Front pane of an open-sided, driverless shuttle that does 20 km/h on private grounds.

- It keeps wind and rain off the passengers and lets them see out. No driver or camera looks through it.
- Its edge is held in a rubber-like surround that is moulded round it. The surround's outline is about 1,304 mm wide at the bottom and 1,137 mm at the top.
- The surround follows the pillars: nearly upright below, then curving back by 47° to the roof.
- Across the vehicle it bulges forward by about 100 mm at the bottom and 62 mm at the top.
- Load: a 300 N push by hand.
- Sun, rain and -10 to 40 °C.
- 100 a year.

The pane curves both ways. Acrylic sheet takes that shape when formed warm, and stands sunlight. With about 1 m² of area, 5 mm of acrylic weighs some 6 kg; glass of that thickness would weigh twice as much, high on the vehicle. Acrylic scratches more easily, which matters less with no driver behind it.

I chose 5 mm because the bulge stiffens the pane. The 300 N push is still to be tested.

At the sides and the top the edge lies 12 mm inside the surround's outline, so the moulded border wraps round it; at the bottom the surround runs on down to the bodywork. The upper corners have a 70 mm radius and the lower ones 90 mm, since sharp ones start cracks in acrylic.

After forming, the outline is routed with the pane lying level. Its four corners hang lowest, and are cut flat underneath, so that it stands on them while it is trimmed. This cut is only about 2 mm deep: it leaves the edge over 3 mm thick and the corners' radii whole. With a 70 mm radius at every corner and a cut of 8 mm, it would go right through the sheet at the two corners of the bottom edge, and leave a straight, thin edge of about 20°, some 60 mm long, which chips easily and can start a crack; at the two top corners only about 1 mm would be left. The lower corners have the larger radius because at 70 mm they would hang over 2 mm lower than the upper ones, which a 2 mm cut would then miss. There are no holes; the surround alone holds it.

The model, in build123d:

```python
"""Windscreen. It lies level, with its outer face up and its top edge toward +y; the origin is the vehicle's, on the ground under the middle of the front axle."""

import functools
from math import asin, cos, degrees, radians, sin, tan
from build123d import *

WHEELBASE = 2560
SIDES = (1, -1)                      # left, right
ARCH_X, ARCH_Y, ARCH_Z, TUMBLEHOME = 612, 16, 830, 6      # inner face at the foot; lean inward
ARCH_RAKE, ARCH_LEG = 5, 230
ARCH_ARCS = ((1000, 17), (450, 58), (4880, 17), (600, 52), (1500, 18))
BOW_ANGLES = (52, 89, 126)           # the bows sit where the arch has turned so far from upright; the glazing is parted at the first and the last
CROWN_END, CROWN_ROOF = 100, 38      # rise of the glazing between the arches, upright and overhead
PANE_TS = (5, 4, 5)                  # windscreen, roof, rear pane
PANE_LIFT, PANE_OVER = 45, 34        # the glazing's edge from the arch's centre line, and over its inner face
PANE_FEET = (-62, -18)               # lower edge of windscreen and rear pane
PANE_INSET, PANE_CORNER = 12, 70     # the pane's edge lies inside its black surround
PANE_LOW_CORNERS = (90, 70, 70)      # the windscreen's lower corners are rounder, so that all four lie about equally low
PANE_TOES = (2, 8, 8)                # its four corners are cut level, to stand on while it is trimmed; a deeper cut would leave the windscreen thin edges
SENSOR_ARM_X = 52
SENSOR_POST_YS = (176, 436)
BRACKET_SCREWS = [(side * SENSOR_ARM_X, y) for y in SENSOR_POST_YS for side in SIDES]
LIDAR_CABLE = (0, 202, 12)
ROOF_PANE_HOLE = 28


def arch_plane(side):
    """The inner face of an arch: local x is y, local y rises along the arch, local z points to the pod's left."""
    lean = radians(TUMBLEHOME)
    return Plane((side * ARCH_X, 0, ARCH_Z), x_dir=(0, 1, 0), z_dir=(cos(lean), 0, side * sin(lean)))


def arch_point(turn, out=0):
    """In the arch's plane: where its centre line has turned so far from upright, moved outward by out."""
    y, z, start = ARCH_Y + ARCH_LEG * sin(radians(ARCH_RAKE)), ARCH_LEG * cos(radians(ARCH_RAKE)), ARCH_RAKE
    for radius, sweep in ARCH_ARCS:
        a, b = radians(start), radians(min(max(turn, start), start + sweep))
        y, z, start = y + radius * (cos(a) - cos(b)), z + radius * (sin(b) - sin(a)), start + sweep
    return Vector(y - out * cos(radians(turn)), z + out * sin(radians(turn)))


ARCH_END = ARCH_RAKE + sum(sweep for _, sweep in ARCH_ARCS)


def leg_point(turn, height):
    """On the straight front or rear leg, at a height above the feet."""
    top = arch_point(turn)
    return Vector(top.X + (height - top.Y) * tan(radians(turn)), height)


def arch_stations(first, last, foot=-20):
    """(point, turn) at small steps along the arch, with the leg's end where the arch is run to its end."""
    return [*([(leg_point(first, foot), first)] if first == ARCH_RAKE else []),
            *((arch_point(turn), turn) for turn in range(first, last + 1) if turn % 2 == 0 or turn in (first, last) or abs(turn - 90) < 10),
            *([(leg_point(last, foot), last)] if last == ARCH_END else [])]


def glazing_arc(point, turn, out, wider=0):
    """Right end, middle and left end of the glazing's arc across the pod, out from its inner face."""
    outward = Vector(0, -cos(radians(turn)), sin(radians(turn)))
    edge = arch_plane(1).from_local_coords(point + Vector(outward.Y * PANE_LIFT, outward.Z * PANE_LIFT, PANE_OVER))
    crown = CROWN_ROOF + (CROWN_END - CROWN_ROOF) * cos(radians(turn)) ** 2
    radius = (edge.X ** 2 + crown ** 2) / (2 * crown)
    centre, spread = Vector(0, edge.Y, edge.Z) + outward * (crown - radius), asin((edge.X + wider) / radius)
    drift = Vector(0, outward.Z, -outward.Y) * (CROWN_ROOF - CROWN_END) * sin(radians(2 * turn))      # keeps the middle parallel to the arch
    return [centre + (outward * cos(a) + Vector(sin(a), 0, 0)) * (radius + out) + drift * (1 + ((radius + out) * cos(a) - radius) / crown) for a in (-spread, 0, spread)]


def glazing(first, last, inner, outer, wider=0, foot=-130):
    """A slab of the canopy between two turns of the arch."""
    sections = []
    for point, turn in arch_stations(first, last, foot):
        a, b = glazing_arc(point, turn, inner, wider), glazing_arc(point, turn, outer, wider)[::-1]
        sections.append(Wire([Edge.make_three_point_arc(*a), Edge.make_line(a[2], b[0]), Edge.make_three_point_arc(*b), Edge.make_line(b[2], a[0])]))
    return Solid.make_loft(sections, ruled=True)


X, Y, Z = Vector(1, 0, 0), Vector(0, 1, 0), Vector(0, 0, 1)


def at(origin, z=Z, x=None):
    """A place: its origin, and where the piece's z and x point."""
    z = Vector(z).normalized()
    x = Vector(x) if x is not None else (Y if abs(z.X) > 0.9 else X)
    return Plane(Vector(origin), x_dir=x - z * x.dot(z), z_dir=z).location


PANE_TURNS = ((ARCH_RAKE, BOW_ANGLES[0]), (BOW_ANGLES[0], BOW_ANGLES[2]), (BOW_ANGLES[2], ARCH_END))
PANE_TILTS = (73, 0.5, -63.5)            # each pane is formed and trimmed lying level


def pane_plane(index):
    return Plane(Rot(PANE_TILTS[index], 0, 0))


def pane_outline(index, inset, corner, low_corner):
    """In the pane's plane: four arcs that lie inset from the edge of its surround."""
    first, last = PANE_TURNS[index]
    ends = []
    for turn, way, radius in ((first, 1, ARCH_ARCS[1 if index < 2 else 3][0]), (last, -1, ARCH_ARCS[1 if index < 1 else 3][0])):
        if turn in (ARCH_RAKE, ARCH_END):
            ends.append(glazing_arc(leg_point(turn, PANE_FEET[turn == ARCH_END] + (inset - PANE_INSET) * 0.7), turn, 0, -inset))
        else:
            turn += way * degrees(inset / (radius + PANE_LIFT))
            ends.append(glazing_arc(arch_point(turn), turn, 0, -inset))
    half_way = (14, 88, 155)[index]
    middle = glazing_arc(arch_point(half_way), half_way, 0, -inset)
    a, m, b = ([tuple(pane_plane(index).to_local_coords(p))[:2] for p in arc] for arc in (ends[0], middle, ends[1]))
    with BuildSketch(mode=Mode.PRIVATE) as sketch:
        with BuildLine():
            for arc in (a, (a[2], m[2], b[2]), b[::-1], (b[0], m[0], a[0])):
                ThreePointArc(*arc)
        make_face()
        fillet(sketch.vertices().sort_by(Axis.Y)[:2], low_corner)
        fillet(sketch.vertices().sort_by(Axis.Y)[-2:], corner)
    return sketch.sketch


@functools.cache
def roof_holes():
    """For the cables, then for the four posts: half way through the roof, with z along the pull of its mould."""
    up, skin = pane_plane(1).z_dir, glazing(BOW_ANGLES[0], 84, 0, 1)
    return [at(max((hit for hit, _ in skin.find_intersection_points(Axis((x, y, 0), Z))), key=lambda hit: hit.Z), up) for x, y in (LIDAR_CABLE[:2], *BRACKET_SCREWS)]


@functools.cache
def pane(index):
    with BuildPart() as part:
        extrude(pane_outline(index, PANE_INSET, PANE_CORNER, PANE_LOW_CORNERS[index]), 2 * WHEELBASE, both=True)
        add(pane_plane(index).to_local_coords(glazing(*PANE_TURNS[index], 0, PANE_TS[index], 10)), mode=Mode.INTERSECT)
        split(bisect_by=Plane.XY.offset(round(part.part.bounding_box().min.Z) + PANE_TOES[index]))
        if index == 1:
            with Locations(*(pane_plane(index).location.inverse() * place for place in roof_holes())):
                Hole(ROOF_PANE_HOLE / 2, 20)
    return part.part


result = pane(0)
```
